We need 3,000 front case halves a year for a handheld cell counter wiped with ethanol. In mm, x runs to the nose at 288.5, y across, z forward from the seam; before x 85 the seam bends back 44° at radius 40. The rear half brings 2.9 screws at x 82, 162 (from behind) and 258.5 (from the front), four 1.8 pins at x 35.8 and 50.2, y ±22.6, and hooks at x 16 to 20, y ±23.4. Its 1.2 mm high tongue runs inside the seam from x 19 to 281. This half also holds down two circuit boards, whose fronts lie at z 2.6 in the handle and 3.2 ahead of the head's seam. A USB Mini-B plug with a 10.8 × 8 grip enters from the −y side, on the seam at x 27.5, z −39.9. A 40 × 40.4 display's face lies 14.1 ahead of the head's seam, centred at x 24.9, under 1 mm foam. The plunger unit seats at x 89, axis z 18, carries 80 N and takes a 2.2 screw at x 118, y −7.2, z 19. A 3.4 mm sensor spring bears at x 267.5, z 8.6 with 9 N. A plug-in valve ends at x 224, z 18. A 1 mm soft grip is moulded over x 93 to 188.

One PC-ABS moulding with 2.2 mm walls carries all these seats. It draws square to the handle; slides form the head's top end, the plunger's seat and the USB plug's notch, which that pull cannot reach.

The window is 33.5 × 34 mm, so it covers about 3.2 mm of the display's edge all round, and the foam is squeezed from 1 to 0.7 mm behind it. A 1.7 mm bevel leads up to the face.

The plunger's 80 N lands on the rim at x 89 and on a screw post whose face is at z 19. A 6 mm boss at x 162 takes the middle screw. A rib stands 0.3 mm beyond the valve's end, with a sloped lead-in that pushes the valve home as the case closes. A small spigot centres the sensor spring.

For the grip I sink the surface 0.8 mm, so that it ends at a step, and pierce three tapered holes, about 3.3 mm across, that key it to the wall.

The part in CadQuery (millimetres):

```python
"""Front shell."""

import math
import cadquery as cq

TILT, BEND_R, BEND_END = 44, 40, 85
TOP = -7
MOUTH = 89
STEP = 250
NOSE = 288.5
WALL, DRAFT, TOP_R, TOP_LEAN = 2.2, math.tan(math.radians(2)), 5, 0.1
FACE = 17  # outside of the case round the window, over the head's seam
PLAN = [(TOP, 27.5), (52, 27.5), (63, 25.6), (72, 22.4), (83, 17.6), (MOUTH, 16), (96, 15.4), (212, 15.5), (234, 15.2), (243, 14), (STEP, 12.2),
        (258, 10.6), (265, 10.1), (278, 9.8), (283, 8.8), (286.5, 6.4), (NOSE, 3.4)]  # station, half width
NECK = [(TOP, 4.5, 5), (48, 4.5, 5), (60, 4.5, 3.4), (66, 4.5, 3), (82, 7.2, 2.8), (96, 7.2, 2.8)]  # station, wall behind the plunger, edge radius
FRONT = [(MOUTH - 1, 33.5, 14, 18), (116, 30.8, 14, 17), (142, 29.7, 14, 17), (190, 29.7, 14, 17), (206, 29, 14, 17), (222, 25.5, 14, 16), (235, 19.8, 13.5, 14),
         (246, 14.8, 11.5, 11), (258, 13, 9, 9), (272, 11.5, 8.5, 8.5), (281, 8.3, 8, 6.5), (286, 4.6, 6, 3.8), (NOSE, 1.6, 2.6, 1)]  # station, height, corner radii
TONGUE = (19, 281, 1.2)  # from x, to x, height
WINDOW, WINDOW_AT, BEZEL = (33.5, 34), 23, 2
GRIP = [(93, 37), (94.5, 31), (98, 17.5), (103.5, 9), (113, 5.5), (122, 11), (128, 15.5), (135, 16.5), (148, 14), (161, 11), (174, 11.5), (182.5, 17), (186.5, 24), (188.5, 37)]
GRIP_DEEP, GRIP_KEYS, KEY_D = 0.8, (104, 134, 178), 3
WELL_D, BOSS_D, CLEAR_D, PILOT_D = 6.4, 6, 3.2, 2.4  # for 2.9 screws
SMALL_PILOT_D = 1.7
KNEE_X = 82
KNEE_JOINT = -3.5
MID_X = 162
NOSE_X = 258.5
NOSE_JOINT, NOSE_SEAT = 6, 7.6
POSTS = [(s, y) for s in (27, 47) for y in (-22.6, 22.6)]
PIN_D = 1.8
PIN_L = 6.5
HOOK_X = (16, 20)
HOOK_Y = 23.4
HOOK_Z = -40
HOOK_SLOPE = math.tan(math.radians(30))  # of the catch: with the screws out, the shells can be levered apart
BOARD_T = 1.2
HEAD_BOARD_Z = 2
USB_AT, USB_NOTCH, USB_RECESS = 13, (8.6, 4.8, 24.8), (11.6, 8.8, 26.25)  # USB Mini-B, for the plug's shell and for its grip: length, height, floor
ROD_Z = 18
LUG = (118, -7.2)
LUG_D = 5.6
LUG_T = 2
BOARD_Z = 1.4
BOARD_TOP = BOARD_Z + BOARD_T
BOARD_RIBS, BOARD_EDGE = [(98.7, 5.75), (210, 10.8)], 10.8  # x, half the gap between the rear half's ribs (not used here); half the gap between this half's ribs
MANIFOLD_X = 203
HIGH_Z = 18
VALVE_SEAT = 7
VALVE_L = 14
SENSOR_STOP = 263
PAD_X = SENSOR_STOP + 4.5
SPRING_SEAT = 8.6


def through(table, s):
    """The row at s, on curves through the table's rows that never overshoot them."""
    k = min(max(sum(row[0] <= s for row in table) - 1, 0), len(table) - 2)
    step = table[k + 1][0] - table[k][0]
    t, row = (s - table[k][0]) / step, []
    for i in range(1, len(table[0])):
        rates = [(b[i] - a[i]) / (b[0] - a[0]) for a, b in zip(table, table[1:])]
        slopes = [rates[0], *(2 * p * q / (p + q) if p * q > 0 else 0 for p, q in zip(rates, rates[1:])), rates[-1]]
        row.append((1 + 2 * t) * (1 - t) ** 2 * table[k][i] + t * t * (3 - 2 * t) * table[k + 1][i] + step * t * (1 - t) * ((1 - t) * slopes[k] - t * slopes[k + 1]))
    return row


def inside(table, s, inset):
    """The table's first size at s, less a wall measured square to the surface."""
    return through(table, s)[0] - inset * math.hypot(1, (through(table, s + 1)[0] - through(table, s - 1)[0]) / 2)


def turn_at(s):
    return min(max(BEND_END - s, 0) / BEND_R, math.radians(TILT))


def station(s):
    turn = turn_at(s)
    return (cq.Location((BEND_END, 0, -BEND_R)) * cq.Location((0, 0, 0), (0, 1, 0), -math.degrees(turn))
            * cq.Location((s - BEND_END + turn * BEND_R, 0, BEND_R)))


HEAD = station(0)


def smooth(points):
    """The uniform cubic B-spline with these control points, drawn through its knots."""
    knots = [(a + b * 4 + c) * (1 / 6) for a, b, c in zip(points[1:], points[2:], points[3:-1])]
    knots[0] = (points[1] * 3 + points[2] * 7 + points[3] * 2) * (1 / 12)
    knots[-1] = (points[-2] * 3 + points[-3] * 7 + points[-4] * 2) * (1 / 12)
    knots = [points[0], *knots, points[-1]]
    tangents = [(points[1] - points[0]) * 3, (points[-1] - points[-2]) * 3]
    return cq.Edge.makeSpline(knots, tangents=tangents, parameters=[float(k) for k in range(len(knots))], scale=False)


def arch(w, foot, h, ry, rz, lean=0):
    """A section: drafted sides from foot, two corners and a flat top."""
    ry, rz = min(max(ry, 0.6), w - DRAFT * h - 0.6), min(max(rz, 0.6), h - max(foot, 0) - 0.5)
    half = [(w, foot), (w, (foot + h - rz) / 2)] + [(w - ry + ry * math.cos(k * math.pi / 10), h - rz + rz * math.sin(k * math.pi / 10)) for k in range(6)]
    half = [(y - DRAFT * n, n) for y, n in half]
    half.append((half[-1][0] / 2, h))
    points = [cq.Vector(lean * n, y, n) for y, n in half + [(0, h)] + [(-y, n) for y, n in reversed(half)]]
    return cq.Wire.assembleEdges([smooth(points), cq.Edge.makeLine(points[-1], points[0])])


def stations(start, end, step):
    count = round((end - start) / step)
    return [start + (end - start) * k / count for k in range(count + 1)]


def from_top(inset, end, step):
    """Stations from the head's rounded top, each with what that round takes off and with its lean."""
    r = TOP_R - inset
    rows = [(TOP + TOP_R - r * math.cos(a), r - r * math.sin(a)) for a in map(math.radians, (10, 30, 50, 70, 90))]
    rows += [(s, 0) for s in [TOP + TOP_R + 1.5] + stations(TOP + TOP_R + 3.5, end, step)]
    return [(s, off, TOP_LEAN * max(1 - (s - TOP) / 30, 0)) for s, off in rows]


def neck(inset=0):
    """Front of the head: the display face, its lip, and the flat wall behind the plunger."""
    wires = []
    for s, off, lean in from_top(inset, MOUTH + 5 + inset / 2, 2):
        turn = turn_at(s)
        wall, r = through(NECK, s)
        face = (BEND_R + FACE - inset) / math.cos(math.radians(TILT) - turn) - BEND_R
        flat = (BEND_R + wall - inset + max(BEND_END - s - turn * BEND_R, 0)) / math.cos(turn) - BEND_R
        h = -0.8 * math.log(math.exp(-face / 0.8) + math.exp(-flat / 0.8))  # the lip's round
        w = inside(PLAN, s, inset) - 0.03 * max(s - MOUTH, 0) ** 2  # runs out inside the handle
        wires.append(arch(w - off, -1 - inset, h - off, r - inset - off, r - inset - off, lean).moved(station(s)))
    return cq.Solid.makeLoft(wires)


def handle(inset=0):
    """Front of the handle and nose, from the plunger unit's seat."""
    end = NOSE - 1.6 * max(inset, 0)
    wires = []
    for s in stations(MOUTH - max(inset, 0) / 5, 272, 4) + [275, 277.5] + stations(279.5, end, 1.3):
        _, ry, rz = through(FRONT, s)
        section = arch(inside(PLAN, max(s, 96), inset), -1.5 - inset, inside(FRONT, s, inset), ry - inset, rz - inset, -0.05 * max(s - 278, 0) / 12)
        wires.append(section.moved(cq.Location((s, 0, 0))))
    return cq.Solid.makeLoft(wires)


def band(inset, high, more=0):
    """The plan along the seam, set in by inset: it gives the rebate for the rear half's tongue."""
    wires = []
    for s in stations(-1, TONGUE[1] + more, 4):
        w = inside(PLAN, s, inset)
        wires.append(cq.Wire.makePolygon([(0, w, -0.4), (0, w, high), (0, -w, high), (0, -w, -0.4)], close=True).moved(station(s)))
    return cq.Solid.makeLoft(wires).cut(rib(0, TONGUE[0] - more / 2, -40, 40, 0, -60, 0))


def behind_seam():
    """All that lies on the rear shell's side of the seam."""
    bend = BEND_END - BEND_R * math.radians(TILT)
    places = [station(s).toTuple()[0] for s in (TOP - 90, bend, (bend + BEND_END) / 2, BEND_END)]
    a, b, c, d = ((x, z) for x, _, z in places)
    return (
        cq.Workplane("XZ")
        .moveTo(*b)
        .threePointArc(c, d)
        .lineTo(NOSE + 60, 0)
        .lineTo(NOSE + 60, -200)
        .lineTo(a[0], -200)
        .lineTo(*a)
        .close()
        .extrude(90, both=True)
    )


def peg(x, y, d, tip, root, draft=0.7):
    """A drafted round along z: d across at its tip, wider at its root."""
    length = abs(root - tip)
    return cq.Solid.makeCone(d / 2, d / 2 + length * math.tan(math.radians(draft)), length, cq.Vector(x, y, tip), cq.Vector(0, 0, math.copysign(1, root - tip)))


def rib(x0, x1, y0, y1, tip, root, draft=0.7):
    """A drafted block along z, to these sizes at its tip."""
    (y0, y1), more = sorted((y0, y1)), abs(root - tip) * math.tan(math.radians(draft))
    return cq.Solid.makeLoft([
        cq.Wire.makePolygon([(x0 - m, y0 - m, z), (x1 + m, y0 - m, z), (x1 + m, y1 + m, z), (x0 - m, y1 + m, z)], close=True)
        for z, m in ((tip, 0), (root, more))
    ], True)


def under(height):
    """All of the head that lies under this height over its seam."""
    return rib(-40, 80, -40, 40, height, -40, 0).moved(HEAD)


def posts():
    """Where the four locating pins cross the head's board, and on which side. They stand square to the handle, so that they draw from the mould."""
    return [(*(HEAD * cq.Location((s, y, HEAD_BOARD_Z + BOARD_T / 2))).toTuple()[0], math.copysign(1, y)) for s, y in POSTS]


def usb_notch(reach=30):
    shell, grip = (rib(USB_AT - long / 2, USB_AT + long / 2, -reach, -floor, -high / 2, high / 2, 0) for long, high, floor in (USB_NOTCH, USB_RECESS))
    return shell.fuse(grip).moved(HEAD)


def hook_ledge(side):
    """It lies against the barb's slope without play"""
    corners = [(0.2, -1.6, -1), (0.2, 0.2 * HOOK_SLOPE - 0.03, 0.6), (4, 4 * HOOK_SLOPE - 0.03, 0.6), (4, -1.6, -1)]
    return cq.Solid.makeLoft([
        cq.Wire.makePolygon([(x, side * (HOOK_Y + y - draft), HOOK_Z + z + up * draft) for y, z, up in corners], close=True)
        for x, draft in ((HOOK_X[1], 0), (2, 0.18))
    ], True)


def grip_outline():
    return cq.Workplane("XZ").moveTo(*GRIP[0]).spline(GRIP[1:], includeCurrent=True).close().extrude(20, both=True)


def group(solids):
    return cq.Workplane().newObject(solids)


def make_front_shell(recess=True):
    """Without the recess it is the form that the grip's tool shuts on."""
    ceiling, keeper = FACE - WALL, MANIFOLD_X + VALVE_SEAT + VALVE_L + 0.3

    room = cq.Workplane(obj=neck(WALL)).union(handle(WALL))
    room = room.union(band(WALL / 2, TONGUE[2] + 0.2, 1))
    room = room.cut(group([rib(x - 2, x + 2, y - 2 * side, y + 6 * side, z - 3, z + 25, 0.6).cut(under(HEAD_BOARD_Z + BOARD_T)) for x, y, z, side in posts()]))
    room = room.cut(rib(277.5, 278.7, -11, 11, BOARD_TOP, 12))  # a hold-down across the board's tongue
    room = room.cut(group([rib(x - 0.7, x + 0.7, side * BOARD_EDGE, side * 16, BOARD_TOP + 0.1, 32, 0.55) for x, _ in BOARD_RIBS for side in (-1, 1)]))  # and over its edges
    slope = rib(-1, 3, -1, 1, 0, -2, 0).moved(cq.Location((keeper, 0, HIGH_Z + 2.2)) * cq.Location((0, 0, 0), (0, 1, 0), 45))
    room = room.cut(group([rib(keeper, keeper + 2.4, -0.7, 0.7, HIGH_Z + 0.9, 26).cut(slope)]))  # pushes the valve home and keeps it there
    room = room.cut(group([hook_ledge(side) for side in (-1, 1)]))
    room = room.cut(group([
        peg(MID_X, 0, BOSS_D, BOARD_TOP, 32),
        peg(*LUG, LUG_D, ROD_Z + LUG_T / 2, 32),
        peg(NOSE_X, 0, WELL_D + 2.8, NOSE_JOINT, 15, 2),
        peg(PAD_X, 0, 4.4, SPRING_SEAT, 13),
        peg(PAD_X, 0, 1, SPRING_SEAT - 2, SPRING_SEAT + 0.1, 16),
    ]))

    shell = cq.Workplane(obj=neck()).union(handle())
    shell = shell.cut(behind_seam()).cut(room)
    shell = shell.union(peg(KNEE_X, 0, BOSS_D, KNEE_JOINT, 6))

    # the window and its bevel
    opening = cq.Sketch().rect(*WINDOW).vertices().fillet(0.3)
    bezel = cq.Sketch().rect(WINDOW[0] + 2 * BEZEL, WINDOW[1] + 2 * BEZEL).vertices().fillet(BEZEL)
    plane = cq.Workplane("XY", origin=(WINDOW_AT, 0, ceiling + 0.5))
    bevel = plane.placeSketch(opening, bezel.moved(cq.Location((0, 0, FACE + 0.3 - (ceiling + 0.5))))).loft()
    window = plane.placeSketch(opening).extrude(-1)
    shell = shell.cut(group([bevel.val().moved(HEAD)])).cut(group([window.val().moved(HEAD)]))

    shell = shell.cut(group([peg(x, y, PIN_D + 0.2, z + PIN_L + 0.3, z - 2) for x, y, z, _ in posts()]))
    shell = shell.cut(group([
        usb_notch(),
        peg(KNEE_X, 0, PILOT_D - 0.1, 5, KNEE_JOINT - 1, 0.55),
        peg(MID_X, 0, PILOT_D - 0.4, 25, 0, 0.55),
        peg(*LUG, SMALL_PILOT_D, 26.2, ROD_Z, 0.55),
        peg(NOSE_X, 0, WELL_D, NOSE_SEAT, 15, 2),
        peg(NOSE_X, 0, CLEAR_D, NOSE_SEAT + 1, NOSE_JOINT - 1),
    ]))
    if recess:
        shell = shell.cut(grip_outline().cut(handle(GRIP_DEEP)))
        shell = shell.cut(group([peg(x, 0, KEY_D, 34, 24, 2) for x in GRIP_KEYS]))
    return shell


result = make_front_shell()
```
